Standing on a drone's arm, this piece holds the fixed half of a motor and the bearings of its rotor. Heights are from the arm's top. Two 5 x 11 x 5 mm bearings sit at 0.5 to 5.5 mm and at 22 to 27 mm. The rotor pulls the lower one up with 35 N and rests on the upper one. The wound stator has a 13.5 mm bore with a 0.4 mm deep flat. It sits from 11.5 to 25.5 mm, and its wiring hangs down to 8.3 mm. The stator's leads leave low down, opposite the flat, and its torque peaks at 0.72 N m. Four M3 screws come up through the arm on a 19 mm circle, at 45 degrees to the leads, and reach 5 mm above it. It runs warm, and 80,000 are needed a year.

Nearly everything here is round about one axis, so I turn it from 7075-T6 bar, then mill the foot and the flat. The bearings enter from opposite ends against shoulders left by a 9.5 mm bore. Thrust therefore pushes the lower bearing onto metal and doesn't rely on its press fit.

The seats are 10.985 mm, nominally 0.015 mm tight. Aluminium that is 60 K warmer outgrows the steel by about 0.007 mm, so at nominal size the grip remains.

Outside, a 15 mm column ends in a step at 11.5 mm that carries the stator. Above it the tube is 13.46 mm, which leaves room for adhesive. A milled flat clocks the stator so that its leads leave through a gap between two feet.

The foot is 27 mm across and 5.5 mm thick, so the screws get 5 mm of thread and stay below the wiring. Four scallops leave feet 7 mm wide.

The part in build123d (millimetres):

```python
"""Motor base."""

import math
from build123d import *

MOTOR_PCD = 19
BEARING_D = 11
BEARING_W = 5
BEARING_Z = (0.5, 22)
FOOT_D, FOOT_H, FOOT_W, SCALLOP_R = 27, 5.5, 7, 7.5
COLUMN_D, TUBE_D, TUBE_BORE = 15, 13.5, 9.5
STATOR_FLAT = 0.4  # turns the stator's tails to the gap between two feet
BASE_H = BEARING_Z[1] + BEARING_W
STATOR_Z = 11.5
BOND = 0.04  # play of a bonded seat, on its diameter
BEARING_SEAT = BEARING_D - 0.015


def polar(radius, angle):
    return radius * math.cos(math.radians(angle)), radius * math.sin(math.radians(angle))


def rounded(corners):
    """A face through corners (x, y, radius)."""
    with BuildSketch() as sketch:
        with BuildLine():
            FilletPolyline(*[c[:2] for c in corners], radius=[c[2] for c in corners], close=True)
        make_face()
    return sketch.sketch


MOTOR_HOLES = [polar(MOTOR_PCD / 2, 45 + 90 * k) for k in range(4)]


def turned(profile):
    """The half section of a round piece through (diameter, z), standing in the XZ plane."""
    with BuildSketch(Plane.XZ) as sketch:
        Polygon(*[(d / 2, z) for d, z in profile], align=None)
    return sketch.sketch


def scallop(reach):
    """The gap between two feet of the motor base, along +x."""
    nose = FOOT_W / math.sqrt(2)
    return [(nose, 0, SCALLOP_R), (reach, nose - reach, 0), (reach, reach - nose, 0)]


def base_profiles():
    """(diameter, z) of the bore from the top down, and of the outside from the foot up."""
    low, high = BEARING_Z[0] + BEARING_W, BEARING_Z[1]
    inside = [(BEARING_SEAT + 0.6, BASE_H), (BEARING_SEAT, BASE_H - 0.3), (BEARING_SEAT, high), (TUBE_BORE, high), (TUBE_BORE, low), (BEARING_SEAT, low), (BEARING_SEAT, 0.3), (BEARING_SEAT + 0.6, 0)]
    outside = [(FOOT_D - 0.6, 0), (FOOT_D, 0.3), (FOOT_D, FOOT_H - 1), (FOOT_D - 2, FOOT_H), (COLUMN_D, FOOT_H), (COLUMN_D, STATOR_Z),
               (TUBE_D - BOND, STATOR_Z), (TUBE_D - BOND, BASE_H - 0.3), (TUBE_D - BOND - 0.6, BASE_H)]
    return inside, outside


inside, outside = base_profiles()
with BuildPart() as base:
    revolve(turned(inside + outside), Axis.Z)
    for k in range(4):
        extrude(Rot(Z=90 * k) * rounded(scallop(FOOT_D)), FOOT_H, dir=(0, 0, 1), mode=Mode.SUBTRACT)
    with Locations(*MOTOR_HOLES):
        Hole(3 / 2)
    with Locations(((TUBE_D - BOND) / 2 - STATOR_FLAT, 0, STATOR_Z)):
        Box(TUBE_D, TUBE_D, BASE_H, align=(Align.MIN, Align.CENTER, Align.MIN), mode=Mode.SUBTRACT)

result = base.part
```
